Mark the purge button on the end face of a valve, so that nobody takes it for a screw. The label surrounds the button and is stuck on last, with everything else in place.

Positions are from the valve's axis. The button is 2.75 mm in diameter, at 17.5 mm, and slides in and out by 1 mm. The face is flat out to 24.6 mm radius. A round stem rises from its middle, with its root fillet ending at 9.8 mm radius. Further up the stem is a hexagon whose corners reach 11.0 mm, and the label has to pass it on the way down.

Fingers press here often. 300 a year.

The hexagon sets the size: its corners leave 17.5 - 11.0 = 6.5 mm beside the button's axis. A 12.7 mm disc has a radius of 6.35 mm, so it goes straight down past them. Its outer edge comes to 23.85 mm, still on the flat face.

The hole is 3.3 mm, about 0.3 mm clear of the button all round, so a slightly misplaced label doesn't rub on it. A round blank needs no alignment to the face, and it has no corners for fingers to lift.

It is die cut from printed self-adhesive aluminium foil, 0.15 mm thick with its laminate, which stands up to pressing and hardly shortens the button's reach.

A bare ring round the button looks like a washer under a screw, so the label says what the button does. "PUSH TO PURGE" is printed round the hole, in black letters 2 mm high on a 7 mm circle, under a clear laminate so that fingers don't wear it off. At about 1.5 mm a character the words take 19.5 mm of the circle's 22 mm, and their tops reach 5.5 mm of the label's 6.35 mm radius.

The model, in CadQuery:

```python
"""Purge label."""

import cadquery as cq

FOIL_T = 0.15  # with the clear laminate over the print: "PUSH TO PURGE" in black, round the hole
PURGE_LABEL_D, PURGE_LABEL_HOLE = 12.7, 3.3

result = (
    cq.Workplane("XY")
    .circle(PURGE_LABEL_D / 2)
    .circle(PURGE_LABEL_HOLE / 2)
    .extrude(FOIL_T)
)
```
